Design one pin that serves two places on a robot's frame: as the pivot of a rocking arm, and as the post that stops its swing. Each side of the robot uses one of each.

- The frame plate is 10 mm thick with a reamed 20 mm hole, and an M4 thread on either side of it, 15 mm from its middle. The pin goes in from outside and must come out again for service. Outside the plate there is room 45 mm across and 12 mm deep.
- The arm is 10 mm thick, and its near face is 6 mm inside the plate's inner face.
- At the pivot, the arm holds a polymer bush for a 12 mm pin, with a 1 mm flange toward the plate. The arm turns 6 degrees each way.
- At the stop, a 12 mm long rubber sleeve with an 11.4 mm bore grips the pin.
- Load: up to 450 N across the pin, at the middle of the arm.
- 400 a year.

Bush and hole set the two diameters, so the pin is a stepped turning in C45 steel: 19.96 mm in the plate and 11.96 mm in the arm. The thick part runs on 4.8 mm beyond the plate and ends 0.2 mm short of the bush's flange. That shoulder keeps the arm in place sideways and shortens the thin part's lever to 6.2 mm. At 450 N the thin part sees about 17 MPa.

The thin part is 13.2 mm long, enough for the bush and for the 12 mm rubber sleeve, which stretches by 5 % to grip it. So one pin does both jobs. Its tip is chamfered by 1 mm to lead into bush or sleeve.

A 40 × 4 mm flange stops it against the plate's outside. Two 4.5 mm holes, 30 mm apart, take M4 screws, so the pin comes out without pressing. It is blackened.

The part in build123d (millimetres):

```python
"""Arm pin. z = 0 is the plate's outer face, and the tip points toward -z. ARM_X and PLATE_X are measured from the robot's middle."""

from build123d import *

ARM_X, ARM_T = 138, 10
HOUSING_X = ARM_X + ARM_T  # the arm's near face, toward the plate
PLATE_X, PLATE_T = 154, 10
PLATE_OUT = PLATE_X + PLATE_T
PIN_D = 12
PIN_SEAT = 20
PIN_FLANGE = 40
PIN_FLANGE_T = 4
PIN_PITCH = 30
BUSH_FLANGE = 1
PIN_PLAY = 0.2


def outline(points, radius=0):
    """A polygon, facing up, with round corners."""
    turn = sum(a[0] * b[1] - b[0] * a[1] for a, b in zip(points, [*points[1:], points[0]]))
    with BuildSketch(mode=Mode.PRIVATE) as sketch:
        Polygon(*(points if turn > 0 else points[::-1]), align=None)
        if radius:
            fillet(sketch.vertices(), radius)
    return sketch.sketch


def turned(profile):
    """The half section of a round piece, from (radius, z) corners."""
    return Plane.XZ * outline(profile)


PIN_SHOULDER, PIN_TIP = HOUSING_X + BUSH_FLANGE + PIN_PLAY - PLATE_OUT, ARM_X - 2 - PLATE_OUT
PIN_PROFILE = [(PIN_D / 2 - 1.02, PIN_TIP), (PIN_D / 2 - 0.02, PIN_TIP + 1), (PIN_D / 2 - 0.02, PIN_SHOULDER), (PIN_SEAT / 2 - 0.82, PIN_SHOULDER), (PIN_SEAT / 2 - 0.02, PIN_SHOULDER + 0.8),
               (PIN_SEAT / 2 - 0.02, 0), (PIN_FLANGE / 2 - 0.5, 0), (PIN_FLANGE / 2, 0.5), (PIN_FLANGE / 2, PIN_FLANGE_T - 0.5), (PIN_FLANGE / 2 - 0.5, PIN_FLANGE_T)]
PIN_HOLES = [(0, s * PIN_PITCH / 2) for s in (1, -1)]

with BuildPart() as pin:
    revolve(turned([(0, PIN_TIP), *PIN_PROFILE, (0, PIN_FLANGE_T)]))
    with Locations(*PIN_HOLES):
        Hole(2.25)

result = pin.part
```
